Housing for a cooler's fan, which hangs between two fin towers. Datum: the fan's axis and the middle of its 30 mm thickness; y up, air entering at +z.

- Hung by 5 x 8 mm thread-forming screws through 1 mm tabs on both faces, at x = ±52.5, y = 52.5. The tabs' inner faces are 30.2 mm apart. A plate passes at y = 61.
- Memory: beyond x = ±45 keep above y = -50. Between, the room ends at y = -65.
- Impeller: radius 56.2 mm, from z = -9 to 12.8, 3,000 rpm.
- Motor: a knurled metal tube 10 mm across, held by a press fit from z = -12.5 up to a circuit board at z = -6. Below the tube its shaft turns, down to z = -14.6, with a 6 mm clip that is pushed on 4 mm from the side.
- Lead: 3 mm, soldered to the motor, leaving on the outlet side. Its plug, 10.7 x 5.8 mm in section with its ribs, must pass the housing, and a pull on the lead must not reach the solder.

Material must meet V-0. We need 20,000 a year.

A square 120 mm frame would put its lower corners into the memory. The flanges therefore end at y = -45, and only the round ring goes down to -60, between the memory banks.

It is moulded in PBT-GF30, V-0 grade: stiff, and steady when warm. Two mould halves form the bore, struts and faces; four slides form the waist between the flanges and meet on the corner ribs.

The bore's radius is 57.2 mm at its narrowest, 1.0 mm from the blades, and flares to 58.6 at both faces. The flanges are 4.5 mm thick and cored out by 2.4 mm to keep walls even, with solid bosses left round the screw holes.

The motor's seat is 9.9 mm across, for 0.1 mm of interference. Four struts on the outlet side carry it. One is 7 mm wide and has a channel for the lead. A 7 x 12 mm window passes the plug, and a hook outside the ring guides the lead away. The hook alone would let a pull reach the solder: its eye is 3 mm, as wide as the lead, which slides through it. So a 2.5 mm wide cable tie is drawn tight round the lead in the window once the motor is in, with slack left towards the motor. With a 1 mm strap it is 5 mm across and cannot follow the lead into the 3.3 mm channel. Its head goes to one side, where the window leaves 4.5 mm beside the lead.

CAD program (FreeCAD, mm):

```python
"""Fan frame."""

import FreeCAD as App
import Part
from FreeCAD import Vector
from math import cos, radians, sin, tan

fan_w, fan_t, fan_low, fan_corner_r = 120, 30, 45, 4
flange_t, ring_r, band_w = 4.5, 59.4, 2
fan_hole_d, fan_hole_x, fan_hole_low = 4.3, 52.5, 41  # the upper holes are those of a standard 120 fan, 105 apart
fan_holes = [(s * fan_hole_x, y) for y in (fan_hole_x, -fan_hole_low) for s in (-1, 1)]
rib_t, ribs = 1.6, [(45, 70), (135, 70), (217, 63), (323, 63)]  # angle, reach
arrow_h, arrow_z = 0.4, 4.5
arrow = [(-3.5, -0.4), (1, -0.4), (1, -1.8), (3.5, 0), (1, 1.8), (1, 0.4), (-3.5, 0.4)]
wall, draft_angle, lean = 2, 1, 0.2  # lean: the draft of short walls, in mm
bore_r, mouth_r = 57.2, 58.6
rim_w, pocket_h, boss_r = 1.6, 2.4, 7.5  # the flanges are cored out
pocket_corner_r = 0.6
struts, strut_w = 4, 3
lead_strut_w = 7
lead_angle = 240
lead_r = 15
channel, window = (3.3, 2.4), (7, 12)  # the lead stands proud of its channel, and the plug passes the window, where a cable tie then stops the lead
eye_r, eye_d, eye_slit = 63, 3, 2  # outside the ring, the lead turns through a moulded hook, which guides it but does not grip it
eye = (eye_r * cos(radians(lead_angle)), eye_r * sin(radians(lead_angle)))
throat_z = flange_t - fan_t / 2
hub_r = 22.2
floor_z = wall - fan_t / 2
tube_d = 10
tube_z0 = -12.5
tube_grip = 0.1
recess_r = 7.5
seat_r = (tube_d - tube_grip) / 2
board_z = -6
face = fan_t / 2


def polygon(points):
    return Part.Face(Part.makePolygon(points + points[:1]))


def turn(shape, angle):
    return shape.rotated(Vector(0, 0, 0), Vector(0, 0, 1), angle)


def revolved(profile, seam_angle):
    """A full turn of a profile of (radius, z) points, with its seam at the given angle."""
    solid = polygon([Vector(r, 0, z) for r, z in profile]).revolve(Vector(0, 0, 0), Vector(0, 0, 1), 360)
    return turn(solid, seam_angle)


def upright_edges(solid):
    return [e for e in solid.Edges if abs(e.tangentAt(e.FirstParameter).z) > 0.99]


def trapezoid_bar(x, length, z0, z1, w0, w1):
    """A bar along the lead's radius, w0 wide at z0 and w1 wide at z1."""
    section = polygon([Vector(x, -w0 / 2, z0), Vector(x, w0 / 2, z0), Vector(x, w1 / 2, z1), Vector(x, -w1 / 2, z1)])
    return turn(section.extrude(Vector(length, 0, 0)), lead_angle)


def fan_frame_outside():
    """The frame as its four slides form it: two flanges, the ring between them, corner ribs, the arrows and the lead's lug."""
    band_r, far = ring_r + band_w, 90
    far_z = throat_z - (far - band_r) * tan(radians(draft_angle))

    body = Part.makeBox(fan_w, fan_w / 2 + fan_low, fan_t, Vector(-fan_w / 2, -fan_low, -face))
    body = body.makeFillet(fan_corner_r, upright_edges(body))
    chord_x = ((fan_w / 2) ** 2 - fan_low**2) ** 0.5
    left, right = Vector(-chord_x, -fan_low, -face), Vector(chord_x, -fan_low, -face)
    segment = Part.Wire([
        Part.Arc(left, Vector(0, -fan_w / 2, -face), right).toShape(),
        Part.LineSegment(right, left).toShape(),
    ])
    body = body.fuse(Part.Face(segment).extrude(Vector(0, 0, fan_t)))

    lug_w, lug_h = eye_d + 3 * wall, 2 * eye_d + 3 * wall
    lug_end = lug_w / 2 - lug_h / tan(radians(85))
    lug_base = Vector(eye[0], eye[1] - eye_d / 2 - wall, -face)
    lug = polygon([
        lug_base + Vector(x, y, 0)
        for x, y in [(-lug_end, 0), (lug_end, 0), (lug_w / 2, lug_h), (-lug_w / 2, lug_h)]
    ]).extrude(Vector(0, 0, flange_t))
    lug = lug.makeFillet(wall, sorted(upright_edges(lug), key=lambda e: e.CenterOfMass.y)[:2])
    body = body.fuse(lug)

    # the waist: the seam of its inner part is hidden in a rib, that of its outer part lies clear of the flanges
    inner = [(ring_r, throat_z + band_w), (band_r, throat_z), (band_r, -throat_z), (ring_r, -throat_z - band_w)]
    outer = [(band_r, throat_z), (far, far_z), (far, -far_z), (band_r, -throat_z)]
    body = body.cut(revolved(inner, ribs[0][0])).cut(revolved(outer, 0))

    for angle, reach in ribs:
        rib_h = fan_t - flange_t
        rib = Part.makeBox(reach, rib_t, rib_h, Vector(0, -rib_t / 2, -rib_h / 2))
        body = body.fuse(turn(rib, angle))

    # the way the impeller turns, and the way of the air
    for points in ([(x, y + arrow_z) for x, y in arrow], [(y, -x - arrow_z) for x, y in arrow]):
        outline = polygon([Vector(ring_r - arrow_h, y, z) for y, z in points])
        body = body.fuse(outline.extrude(Vector(2 * arrow_h, 0, 0)))
    return body


def disc(r, x=0, y=0):
    return Part.Face(Part.Wire([Part.makeCircle(r, Vector(x, y, 0))]))


def outward(edge, point):
    """The step from a pocket's core to its wall: towards the centre of an arc, or away from the fan's axis."""
    if isinstance(edge.Curve, Part.Circle):
        step = edge.Curve.Center - point
    else:
        along = edge.Curve.Direction
        step = point - along * point.dot(along)
    return step.normalize() * pocket_corner_r


def pocket_face(core):
    """The core widened by the corner radius, with an arc round each of its vertices."""
    outline = core.OuterWire
    core_edges = outline.OrderedEdges
    edges = []
    for i, vertex in enumerate(outline.OrderedVertexes):
        edge, centre = core_edges[i], vertex.Point
        a, b = outward(core_edges[i - 1], centre), outward(edge, centre)
        edges.append(Part.Arc(centre + a, centre + (a + b).normalize() * pocket_corner_r, centre + b).toShape())

        start, end = [v.Point + outward(edge, v.Point) for v in edge.Vertexes]
        if isinstance(edge.Curve, Part.Circle):
            middle = edge.valueAt(sum(edge.ParameterRange) / 2)
            edges.append(Part.Arc(start, middle + outward(edge, middle), end).toShape())
        else:
            edges.append(Part.LineSegment(start, end).toShape())
    return Part.Face(Part.Wire(edges))


# the pockets of the right half; the bosses take up the corners of the outline
inset = rim_w + pocket_corner_r
core_x, core_y0, core_y1 = fan_w / 2 - inset, inset - fan_low, fan_w / 2 - inset
cores = polygon([
    Vector(-core_x, core_y0, 0), Vector(core_x, core_y0, 0), Vector(core_x, core_y1, 0), Vector(-core_x, core_y1, 0),
]).cut(
    [disc(mouth_r + wall + pocket_corner_r)] + [disc(boss_r + pocket_corner_r, x, y) for x, y in fan_holes]
)
pockets = [pocket_face(core) for core in cores.Faces if core.CenterOfMass.x > 0]

# the air's way, round the motor flange and its boss; its seam is hidden in the lead's strut
air = revolved([
    (0, -face), (recess_r + lean, -face), (recess_r, tube_z0), (seat_r, tube_z0), (seat_r, board_z), (seat_r + wall, board_z),
    (seat_r + wall + lean, throat_z), (recess_r + wall, throat_z), (recess_r + wall + lean, floor_z),
    (hub_r - wall - lean, floor_z), (hub_r - wall, throat_z), (hub_r, throat_z), (hub_r - lean, -face),
    (mouth_r, -face), (bore_r, throat_z), (bore_r + lean, -throat_z), (mouth_r, face), (0, face),
], lead_angle)
part = fan_frame_outside().cut(air)

for k in range(struts):
    w = strut_w if k else lead_strut_w
    strut = trapezoid_bar(
        hub_r - wall / 2, mouth_r - hub_r + wall / 2 + lean,
        -face, throat_z, w - 2 * flange_t / tan(radians(85)), w,
    )
    part = part.fuse(turn(strut, k * 360 / struts))

# the lead's channel
channel_w, channel_h = channel
part = part.cut(
    trapezoid_bar(
        lead_r, eye_r - lead_r,
        -face, channel_h - face, channel_w, channel_w - 2 * channel_h * tan(radians(draft_angle)),
    )
)

# the hook, open to one side, where the seam of its hole falls
hook = Vector(eye[0], eye[1], -face)
part = part.cut(Part.makeCylinder(eye_d / 2, flange_t, hook).rotated(hook, Vector(0, 0, 1), 180))
slit_l = eye_d + 2 * wall
part = part.cut(Part.makeBox(slit_l, eye_slit, flange_t, hook - Vector(slit_l, eye_slit / 2, 0)))

window_l, window_w = window
opening = Part.makeBox(window_l, window_w, wall, Vector(lead_r - window_l / 2, -window_w / 2, -face))
opening = opening.makeFillet(1, upright_edges(opening))
part = part.cut(turn(opening, lead_angle))

for z in (face - pocket_h, -face):
    for pocket in pockets:
        core_out = pocket.translated(Vector(0, 0, z)).extrude(Vector(0, 0, pocket_h))
        part = part.cut(core_out).cut(core_out.mirror(Vector(0, 0, 0), Vector(1, 0, 0)))

for x, y in fan_holes:
    part = part.cut(Part.makeCylinder(fan_hole_d / 2, 2 * fan_t, Vector(x, y, -fan_t)))

result = part.removeSplitter()
Part.show(result)
```
